Equipment cabinets leave the factory with their cable openings shut; the installer removes a cover only where cables enter.

The opening is 336.5 × 52.5 mm with 6 mm corner radii, in flat sheet. Taking its centre as datum, two M4 threads lie on the long centreline at 175 mm to each side. The cover sits on the outside of the sheet.

Requirements:
- close the opening fully, wherever the screws let the cover settle;
- come off with a screwdriver alone;
- have no sharp corners, as hands pass it;
- carry no load but its own weight, also when it hangs under a floor;
- suit dry rooms.

Each cabinet has two, so 6,000 are needed a year.

A flat plate is enough. It measures 360 × 62 mm, so it overlaps the opening by 11.75 mm at the ends and 4.75 mm along the sides. The 4.5 mm holes let it shift 0.25 mm on its M4 screws, which leaves at least 4.5 mm of overlap.

The ends reach 5 mm past the screw centres. That leaves 2.75 mm of metal outside each hole, enough for a plate that carries only itself. Corners have a 3 mm radius.

The material is 1.21 mm DC01. At 6,000 a year of one simple outline, a small die pierces and blanks it in the press, with no bending after, and powder coat protects it. The same die half-shears a pip in the centre, 6 mm across and 0.7 mm high.

CAD program (CadQuery, mm):

```python
"""Cable cover."""

import cadquery as cq

T = 1.21
CLEAR = {4: 4.5, 5: 5.5, 6: 7}
COVER, COVER_R, COVER_SCREWS, PIP_D, PIP_H = (360, 62), 3, (-175, 175), 6, 0.7

cover = (
    cq.Workplane("XY")
    .box(*COVER, T, centered=(True, True, False))
    .edges("|Z")
    .fillet(COVER_R)
    .faces(">Z")
    .workplane(origin=(0, 0, T))
    .pushPoints([(x, 0) for x in COVER_SCREWS])
    .hole(CLEAR[4])
)

# half-sheared pip
cover = cover.union(cq.Workplane("XY").circle(PIP_D / 2).extrude(T + PIP_H))
cover = cover.cut(cq.Workplane("XY").circle(PIP_D / 2).extrude(PIP_H))

result = cover
```
